When a prosthetic thumb bends, its barrel and its tip must move together. One link inside the barrel does this, from the carrier at the thumb's root to the tip. Yearly need: 1,000.

The lower pivot, our datum, is a 2.46 mm pin in the carrier. The upper one is a 2.96 mm pin in the tip, 61.14 mm away. Sideways the link has 2.9 mm between the drive's housing and the barrel's wall.

62 N on the thumb's pad pushes the link together with 800 N. The same load on the nail pulls it with 800 N. The link swings by 35° at the lower pivot and 27° at the upper one, in a place that sweat can reach.

Pushed with 800 N over 61 mm, the link must first of all not buckle. I use the sideways room for thickness: a 2 mm strip, 4 mm wide, buckles at π² × 193,000 × 2.67 / 61.14² = 1,360 N, 1.7 times the load. If it does bow, housing and barrel are close by on either side.

The pull decides the material. Round the 3 mm hole the eye, of 2.4 mm radius, keeps 2 × 0.9 × 2 = 3.6 mm², and 800 N gives 222 MPa. Annealed stainless would yield at about that, so the bar is hard-rolled 301 strip.

It is laser cut, which needs no tool for a thousand pieces, and the holes are reamed to 2.5 and 3 mm. The eyes run into the 4 mm waist through 4 mm hollows. Stainless needs no coating against sweat.

The part in CadQuery (millimetres):

```python
"""Thumb bar."""

import math
import cadquery as cq

PIVOT = 2.5
BAR_EYE = 2.4
THUMB_PULL = (-8.5, 64.4)
THUMB_BAR_ROOT = (6, 5)
PULL_PIN = 3
THUMB_BAR_T = 2
THUMB_BAR_WAIST = 2


def bar_outline(length, waist):
    hollow = 4
    neck = math.sqrt((BAR_EYE + hollow) ** 2 - (waist + hollow) ** 2) + 0.6
    side = waist + hollow
    # the short straight between an eye and a hollow touches them at (ax, ay) and (bx, by)
    out = math.atan2(side, neck) + math.acos((BAR_EYE + hollow) / math.hypot(neck, side))
    ax, ay = BAR_EYE * math.cos(out), BAR_EYE * math.sin(out)
    bx, by = neck - hollow * math.cos(out), side - hollow * math.sin(out)
    return (
        cq.Workplane("XY")
        .moveTo(ax, -ay)
        .lineTo(bx, -by)
        .tangentArcPoint((neck, -waist), relative=False)
        .lineTo(length - neck, -waist)
        .tangentArcPoint((length - bx, -by), relative=False)
        .lineTo(length - ax, -ay)
        .threePointArc((length + BAR_EYE, 0), (length - ax, ay))
        .lineTo(length - bx, by)
        .tangentArcPoint((length - neck, waist), relative=False)
        .lineTo(neck, waist)
        .tangentArcPoint((bx, by), relative=False)
        .lineTo(ax, ay)
        .threePointArc((-BAR_EYE, 0), (ax, -ay))
        .close()
    )


THUMB_BAR_L = math.dist(THUMB_BAR_ROOT, THUMB_PULL)

result = (
    bar_outline(THUMB_BAR_L, THUMB_BAR_WAIST)
    .extrude(THUMB_BAR_T)
    .faces(">Z")
    .workplane(origin=(0, 0, 0))
    .pushPoints([(0, 0)])
    .hole(PIVOT)
    .pushPoints([(THUMB_BAR_L, 0)])
    .hole(PULL_PIN)
)
```
